Where two box beams branch from a platform's corner, ribs outside bring in the force of a heavy rod, up to 1.9 MN at each of two levels. Inside, something must carry each rib's force on, so that it does not bend the web between. The ribs are 50 thick and level. From the face of an upright bulkhead, two 40 mm webs spread apart at 41.9° to the centre line on each side; at the bulkhead their inner faces are 1,042 apart. The corner of two more webs points at the bulkhead from 243 in front of it. Welders must get past. Eight a year.

A force that meets a thin web from outside needs a plate in the same plane behind it. So this is a level plate of S355, 50 thick like the rib, at each of the two levels. It spans from web to web and is welded to both and to the bulkhead.

It widens from 1,042 to 1,460 with the webs. Its front edge is straight and stays free, 233 from the bulkhead, so it ends 10 short of the corner of the other webs, and the way into both branches stays open. If one rib's whole 1.9 MN crossed it, 233 × 50 mm would see about 163 MPa. The trapezium is plasma cut, and is the same either way up.

The part in OpenSCAD (millimetres):

```openscad
// Crotch shelf. X runs along the centre line, away from the bulkhead, whose face is at x = 1027; z = 0 is at half the thickness.

$fn = 96;

V_ANGLE = 30;  // each box beam against the centre line
VERTEX = 230;  // the beams' own centre lines meet at this x
FLANGE_T = 50;
WEB_T = 40;
WEB_OUT = 560;
JOINT = 3200;  // from the vertex to the start of a beam
SPLICE_T = 40;
HEAD_W = 1150;
HEAD_FACE = 450;
FACE_R = 1000;
FACE_ANGLE = 65;
CROTCH_S = HEAD_FACE + FACE_R * (1 - cos(FACE_ANGLE));
BRANCH_END = JOINT - SPLICE_T;
FLARE_U = (CROTCH_S - VERTEX) * cos(V_ANGLE) + HEAD_W / 2 * sin(V_ANGLE);  // a spreading web's outer face at the bulkhead, along and across a beam
FLARE_W = HEAD_W / 2 * cos(V_ANGLE) - (CROTCH_S - VERTEX) * sin(V_ANGLE);
FLARE_ANGLE = atan2(WEB_OUT - FLARE_W, BRANCH_END - FLARE_U);
FLARE_SPREAD = V_ANGLE + FLARE_ANGLE;
INNER_S = VERTEX + WEB_OUT / sin(V_ANGLE);

module plate(thickness, outline) {
    linear_extrude(height = thickness, center = true)
        polygon(outline);
}

module crotch_shelf() {
    half = [
        for (s = [CROTCH_S, INNER_S - WEB_T / sin(V_ANGLE) - 10])
            [s, HEAD_W / 2 + (s - CROTCH_S) * tan(FLARE_SPREAD) - WEB_T / cos(FLARE_SPREAD)]
    ];
    plate(FLANGE_T, [
        [half[0][0], -half[0][1]],
        [half[1][0], -half[1][1]],
        half[1],
        half[0]
    ]);
}

crotch_shelf();
```
